- The part carries the rotor bell of a drone's outrunner motor in two ball bearings.
- Zero is the underside of the lower bearing; heights run up.
- Bearings: 15 mm bore, 9 mm wide, at 0 and at 18.6. Their inner rings must slide on without force and are then bonded, while a 0.9 mm wave washer above the upper one preloads them.
- Bell: 15.00 mm bore from 28.5 to 41.1, with a 0.7 mm chamfer at its upper mouth. It must sit tight.
- Propeller hub: lies on the bell's top face at 41.1 and is centred by a recess 20.05 mm wide and 3 mm deep.
- Below the lower bearing 4.7 mm are free.
- Load: 360 N of thrust pulls the bell upward. Drive torque goes from bell to hub directly. Up to 3,500 rpm.
- Spray can reach the motor. 800 a year.

Thrust lifts the bell, so the shaft needs a head above it and a stop under the lower bearing. I turn it from 420 stainless, harden it to 50 HRC and grind the seats: it resists rust and keeps its fits.

The bearing length is 14.98 mm, so both inner rings slide on and no press force crosses the balls. From 29.5 up the shaft is 15.04 mm, a 0.04 mm press in the bell.

The head is 20 mm wide and 2.5 mm high. It bears on the bell's top, and its rim centres the hub. A 0.6 mm fillet beneath it fits inside the bell's 0.7 mm chamfer.

A 14.3 × 1.1 mm groove just below zero takes a standard 15 mm circlip. Its shoulder carries 360 N / 15.6 mm² = 23 MPa. The shaft ends at -2.9, inside the free 4.7 mm, with a chamfer to lead it into the bearings.

The part in OpenSCAD (millimetres):

```openscad
// Motor shaft. The underside of the lower bearing, zero in the brief, lies at z = 57.4 here.

$fn = 96;
eps = 0.01;

BEARING_BORE = 15;
BEARING_W = 9;
BEARING_Z = [57.4, 76];
BELL_TOP = 98.5;
WAVE_H = 0.9;
NOSE_Z = BEARING_Z[1] + BEARING_W + WAVE_H;
SHAFT_LOW = 54.5;
SHAFT_HEAD_D = 20;
SHAFT_HEAD_H = 2.5;
SHAFT_GRIP = 0.04;
SHAFT_ROOT = 0.6;
SHAFT_PLAY = 0.02;  // the shaft slides through both bearings, so that no press force crosses the balls and the wave washer loads them
GROOVE_D = 14.3;
GROOVE_W = 1.1;

SHAFT_R = BEARING_BORE / 2;
GROOVE_Z = BEARING_Z[0] - GROOVE_W;

// Points of an arc around c, from angle a0 to a1
function arc(c, r, a0, a1, n = 24) =
    [for (i = [0:n]) let (a = a0 + (a1 - a0) * i / n) c + r * [cos(a), sin(a)]];

module shaft_profile() {
    r = SHAFT_R - SHAFT_PLAY / 2;
    grip = SHAFT_R + SHAFT_GRIP / 2;
    head = SHAFT_HEAD_D / 2;
    polygon(concat(
        [
            [0, SHAFT_LOW],
            [SHAFT_R - 0.6, SHAFT_LOW],
            [r, SHAFT_LOW + 0.6],
            [r, NOSE_Z],
            [grip, NOSE_Z + 1]
        ],
        arc([grip + SHAFT_ROOT, BELL_TOP - SHAFT_ROOT], SHAFT_ROOT, 180, 90),
        [
            [head, BELL_TOP],
            [head, BELL_TOP + SHAFT_HEAD_H],
            [0, BELL_TOP + SHAFT_HEAD_H]
        ]
    ));
}

module shaft() {
    rotate_extrude()
        difference() {
            shaft_profile();
            translate([GROOVE_D / 2, GROOVE_Z])
                square([SHAFT_R + 1 - GROOVE_D / 2, GROOVE_W]);
        }
}

shaft();
```
